An electronics box on a buoy has a wall in two halves, and this is the front one: the front face with the forward half of both sides. The rear half, which holds all cable entries, meets it halfway along the sides.

Measured on the outside, the whole box is 208 mm wide and 236 long, so this half reaches 118 mm back from its front face. It stands on a flat aluminium floor and carries a flat aluminium rim whose underside is 158 mm higher.

Inside, a mounting plate of 190 by 214 mm with 6 mm corner radii sits in the middle of the box and must not be touched.

Loads are small: the squeeze of the lid's gasket, and water jets to IP66. Outdoors over fresh water, 100 a year.

A closed ring of four sides can't be folded on a press brake, but a U with two bends can. It also puts the joints on flat sides, where they are easy to weld, and not in the corners.

The blank is laser-cut from 1.2 mm 5052, which folds without cracking and welds to floor and rim. Floor and rim hold its long edges straight, so the gasket's squeeze needs no thicker sheet.

Both bends have a 2 mm inner radius, so 3.2 outside. The inside is then 205.6 mm wide, 7.8 mm clear of the mounting plate on each side, and the plate's rounded corners stay well away from the bends. The face has no holes at all, because water hits it first and the cables enter at the rear. It is powder coated once the box is welded.

The model, in FreeCAD:

```python
"""Front wall. It lies on its face here: y is its height above the floor, and z runs back from the front face."""

import FreeCAD as App
import Part
from FreeCAD import Vector

BOX_W = 208
BOX_L = 236
WALL_H = 158
WALL_T = 1.2
WALL_R = 2
entries = []


def rounded_block(width, length, height, corner, radius):
    """A block with its two lower edges along y rounded."""
    block = Part.makeBox(width, length, height, corner)
    edges = [
        e for e in block.Edges
        if abs(e.CenterOfMass.z - corner.z) < 1e-6 and abs(e.CenterOfMass.x) > width / 4
    ]
    return block.makeFillet(radius, edges)


outer = rounded_block(BOX_W, WALL_H, BOX_L / 2, Vector(-BOX_W / 2, 0, 0), WALL_R + WALL_T)
inner = rounded_block(
    BOX_W - 2 * WALL_T, WALL_H + 2, BOX_L / 2, Vector(-BOX_W / 2 + WALL_T, -1, WALL_T), WALL_R
)
part = outer.cut(inner)

for x, y, d in entries:
    part = part.cut(Part.makeCylinder(d / 2, BOX_L / 2 + 2, Vector(x, y, -1)))

result = part
Part.show(result)
```
